- Anchor for two M5 jack screws that pull a belt idler's slide and so tension a toothed belt.
- The slide is 12 mm thick and lies on the same flat wall. Its two M5 threads are 24 mm apart and 6 mm above that wall.
- The slide moves about 7 mm either way from its middle setting, which the next distance counts from.
- In the wall, on the line of pull, are two M6 threads 14 mm apart. The nearer is 18 mm from the slide's edge.
- The jack screws are 50 mm long, and their heads must be reached from the far side.
- Load: up to 1,070 N of belt pull. The belt runs 85 mm to one side of the line of pull and tilts the slide within its play, so one screw may carry it all.
- Needed: 600 a year.

The jack screws pull, so their heads must bear on the far side of a block that cannot creep. Two M6 screws clamp it down; at normal tightening they grip more than twice the 1,070 N. With all of it on one jack screw, 12 mm off their line, each must hold about 1,060 N; at 9 kN of tension and a friction of 0.15 it grips 1,350 N.

The block is 12 mm thick like the slide, which puts the 5.5 mm cross holes at mid-height, level with the slide's threads, with 3.25 mm of metal above and below. They are 24 mm apart and pass almost 6 mm clear of the M6 holes between them. A width of 46 mm covers both heads.

Along the pull it measures 30 mm. In the slide's middle setting a 50 mm screw then crosses a 10 mm gap and still has 10 mm in the slide. With the whole pull on one screw, 1,070 N presses on about 33 mm² under its head, 32 MPa, so 6061 aluminium is ample. The outline is laser-cut from plate, the holes are drilled, and the block is tumbled.

The part in FreeCAD (millimetres):

```python
"""Tension block."""

import FreeCAD as App
import Part
from FreeCAD import Vector

LEFT = Vector(-1, 0, 0)
UP = Vector(0, 0, 1)
SIDES = (-1, 1)
CLEAR = {3: 3.4, 4: 4.5, 5: 5.5, 6: 6.6, 8: 9, 10: 11}
SLIDE_T = 12
SLIDE_L = 90
JACK_Y = 12
TENSION_GAP = 10
TENSION_L = 30
TENSION_X = -(SLIDE_L + TENSION_L) / 2 - TENSION_GAP
TENSION_SCREWS = [TENSION_X - 7, TENSION_X + 7]


def holes(shape, points, face, d, depth):
    """Holes into a face that looks along face."""
    return shape.cut([Part.makeCylinder(d / 2, depth, Vector(*p), -face) for p in points])


lug = Part.makeBox(TENSION_L, 46, SLIDE_T, Vector(-TENSION_L / 2, -23, 0))
corners = [e for e in lug.Edges if abs(e.CenterOfMass.z - SLIDE_T / 2) < 1e-6]
lug = lug.makeFillet(1, corners)
lug = holes(lug, [(x - TENSION_X, 0, SLIDE_T) for x in TENSION_SCREWS], UP, CLEAR[6], SLIDE_T)
lug = holes(lug, [(-TENSION_L / 2, s * JACK_Y, SLIDE_T / 2) for s in SIDES], LEFT, CLEAR[5], TENSION_L)

result = lug
Part.show(result)
```
